Thin discs, 13 mm across and 1 mm thick, slide in a row along a vibrating track. The track needs a lid that keeps them in a single layer.

- The track is 150 mm long and 30 mm wide, with an open channel 13.3 mm wide and 1.4 mm deep in its top.
- A vibrator below has four M3 threads, 60 mm apart along the track and 22 mm across it. Their middle lies 6 mm from the track's middle, toward the inlet. The same screws should hold lid and track.
- The operator must see the discs and be able to free a jam with a pin.
- Added mass slows the vibrator, so keep it low.
- 20 a year.

The lid only has to close the channel from above. With 1.4 mm of height, one disc passes and a second can't climb on top. A flat 2 mm plate of 6061 does this and weighs under 25 g. It is cut by laser to the track's 150 x 30 mm and anodised.

For sight and access I cut a slot down the middle, 120 mm long and 7 mm wide. It is narrower than a 13 mm disc, so none can come out, yet a pin goes in easily. It stops 15 mm short of each end, which keeps the plate in one piece.

A plate with only the slot couldn't be screwed on, so four 3.4 mm holes match the vibrator's threads. They go right through the plate, at x = -24 and 36 mm and y = -11 and 11 mm from its middle, with x toward the inlet. Set evenly about the middle, they would miss the threads by 6 mm. They lie 11 mm from the centre line, outside the channel, so the screws that pass through the track don't touch the discs.

The model, in CadQuery:

```python
"""Short track cover."""

import cadquery as cq

SIGHT_SLOT = 7
DISC_BED, DISC_SLOT = 8, (13.3, 1.4)  # under its cover the slot takes one layer of discs
SHORT_TRACK = (150, 30, DISC_BED + DISC_SLOT[1])
SHORT_TRACK_COVER = (SHORT_TRACK[0], SHORT_TRACK[1], 2)
SCREW_HOLE, SCREWS_X, SCREWS_Y = 3.4, (-24, 36), (-11, 11)  # for M3, over the vibrator's threads; x points toward the inlet

result = (
    cq.Workplane("XY")
    .box(*SHORT_TRACK_COVER)
    .slot2D(SHORT_TRACK_COVER[0] - 30, SIGHT_SLOT)
    .cutThruAll()
    .pushPoints([(x, y) for x in SCREWS_X for y in SCREWS_Y])
    .circle(SCREW_HOLE / 2)
    .cutThruAll()
)
```
